- Carries a robot's electronics (about 1.1 kg), reached from behind by a service technician.
- Datum: rear faces of two uprights, midway between them, at the lower fixing. x to the right as seen from behind, z up.
- Uprights: 20 wide at x ±155, M4 slot nuts at z 0 and 252.
- A plastic tub, 276 wide, stands out 25 behind the uprights' faces.
- Free height: z −31 to 307.
- Power board: holes 150 × 120 about (−52, 53). Fuses and plugs are pushed in hard near (−25, 0). Its underside gets warm.
- Safety board: holes 90 × 80 about (85, 45).
- Computer: M4, 140 × 70 about (−55, 220).
- Reserve battery: M4, 86 apart about (82, 139).
- A lamp lead leaves the tub at (84, 197).
- 3,000 a year.

The tub stands out between the uprights, so a flat plate cannot reach across. I fold a shallow top hat instead: feet on the uprights and a raised face 32 mm out. Its underside is at 30 mm, 5 mm clear of the tub, and the folded legs stiffen the long edges.

It is 2 mm aluminium, laser cut with four bends. It is 298 mm high and fits the free height at both ends. The boards' holes take pressed-in standoffs and the heavier boxes pressed-in M4 nuts, so everything is screwed from behind with one hand.

The power board gets a fifth standoff at (−25, 0), where the fuses and plugs are pushed in. Behind that board a 124 × 94 mm window lets air reach its underside, and its four corner standoffs stay on solid sheet. A second window, 90 × 64 mm, passes the lamp lead.

CAD program (FreeCAD, mm):

```python
"""Board panel. x is as in the brief; y is up from the robot's floor, with the lower fixings at y = 345; z is rearward from the uprights' faces."""

import math

import FreeCAD as App
import Part
from FreeCAD import Vector

BRACKET_T = 2
BOARD_MARGIN = 5
PANEL_HALF, PANEL_H, PANEL_ZS, PANEL_SCREW_ZS = 142, 32, (322, 620), (345, 597)
POWER_BOARD, POWER_AT, POWER_PROP = (160, 130), (-52, 398), (27, -53)  # a fifth standoff takes the push on fuses and plugs
SAFETY_BOARD = (100, 90)
SAFETY_AT = (85, 390)
RESERVE_AT = (82, 484)
RESERVE_PITCH = 86
COMPUTER_AT = (-55, 565)
COMPUTER_HOLES = (140, 70)
PROFILE = 20
UPRIGHT_X = 155
LOOM_X = 84
REAR = Vector(0, 1, 0)  # the robot's name for +y; on this panel it points up
SIDES = (-1, 1)


def grid(dx, dy, x=0, y=0):
    return [(x + i * dx / 2, y + j * dy / 2) for i in SIDES for j in SIDES]


def both(*points):
    """Each point on the left and on the right."""
    return [(s * p[0], *p[1:]) for s in SIDES for p in points]


def board_holes(size, x=0, y=0):
    return grid(size[0] - 2 * BOARD_MARGIN, size[1] - 2 * BOARD_MARGIN, x, y)


COMPUTER_SCREWS = grid(*COMPUTER_HOLES, *COMPUTER_AT)
POWER_HOLES = board_holes(POWER_BOARD) + [POWER_PROP]
PANEL_STANDOFFS = [(POWER_AT[0] + x, POWER_AT[1] + y) for x, y in POWER_HOLES] + board_holes(SAFETY_BOARD, *SAFETY_AT)
RESERVE_SCREWS = [(RESERVE_AT[0] + s * RESERVE_PITCH / 2, RESERVE_AT[1]) for s in SIDES]
PANEL_SCREWS = both(*[(UPRIGHT_X, z) for z in PANEL_SCREW_ZS])


def front_plane(y):
    """Level sketch plane at height y: its x runs along x, its y rearward along z."""
    return App.Placement(Vector(0, y, 0), App.Rotation(Vector(1, 0, 0), 90))


def holes(places, d, z0=-10, z1=10):
    return [Part.makeCylinder(d / 2, z1 - z0, Vector(x, y, z0)) for x, y in places]


def outline(*corners):
    """A polygon; a third number rounds that corner."""
    points = [Vector(c[0], c[1], 0) for c in corners]
    bends = []  # the points where each corner starts and ends, with the arc's middle between them
    for i, corner in enumerate(corners):
        p = points[i]
        if len(corner) < 3:
            bends.append([p])
            continue
        radius = corner[2]
        back = (points[i - 1] - p).normalize()
        ahead = (points[(i + 1) % len(points)] - p).normalize()
        half_angle = back.getAngle(ahead) / 2
        reach = radius / math.tan(half_angle)
        middle = (back + ahead).normalize() * (radius / math.sin(half_angle) - radius)
        bends.append([p + back * reach, p + middle, p + ahead * reach])
    edges = []
    for i, bend in enumerate(bends):
        edges.append(Part.LineSegment(bends[i - 1][-1], bend[0]).toShape())
        if len(bend) == 3:
            edges.append(Part.Arc(*bend).toShape())
    return Part.Face(Part.Wire(edges))


def rounded_rectangle(width, height, radius, x, y):
    w, h = width / 2, height / 2
    return outline((x - w, y - h, radius), (x + w, y - h, radius), (x + w, y + h, radius), (x - w, y + h, radius))


def symmetric(*half):
    """The corners of the right half, followed by their mirror images."""
    return [*half, *[(-c[0], *c[1:]) for c in reversed(half)]]


def bend_radius(t):
    return t if t <= 3 else 1.25 * t


def hat(half, high, end, t):
    """Section of a top-hat bracket whose feet lie on y = 0; half is over the legs."""
    r = bend_radius(t)
    return outline(*symmetric((half - t, high - t, r), (half - t, 0, r + t), (end, 0), (end, t), (half, t, r), (half, high, r + t)))


CLINCH_HOLE, STANDOFF_HOLE = 5.4, 4.2  # M4 self-clinching nut, M3 self-clinching standoff

z0, z1 = PANEL_ZS
panel_end = UPRIGHT_X + PROFILE / 2
section = hat(PANEL_HALF, PANEL_H, panel_end, BRACKET_T).transformed(front_plane(z0).toMatrix())
panel = section.extrude(REAR * (z1 - z0))
ends = [e for e in panel.Edges if abs(abs(e.CenterOfMass.x) - panel_end) < 0.01 and abs(e.Length - BRACKET_T) < 0.01]
panel = panel.makeFillet(5, ends)

# air behind the power board, and a way for the lamp's lead
windows = [
    rounded_rectangle(124, 94, 12, *POWER_AT),
    rounded_rectangle(90, 64, 12, LOOM_X - 4, 562),
]
cuts = [w.extrude(Vector(0, 0, PANEL_H)) for w in windows]
cuts += holes(PANEL_SCREWS, 4.5)
cuts += holes(PANEL_STANDOFFS, STANDOFF_HOLE, 0, PANEL_H)
cuts += holes(COMPUTER_SCREWS + RESERVE_SCREWS, CLINCH_HOLE, 0, PANEL_H)
panel = panel.cut(cuts)

result = panel
Part.show(result)
```
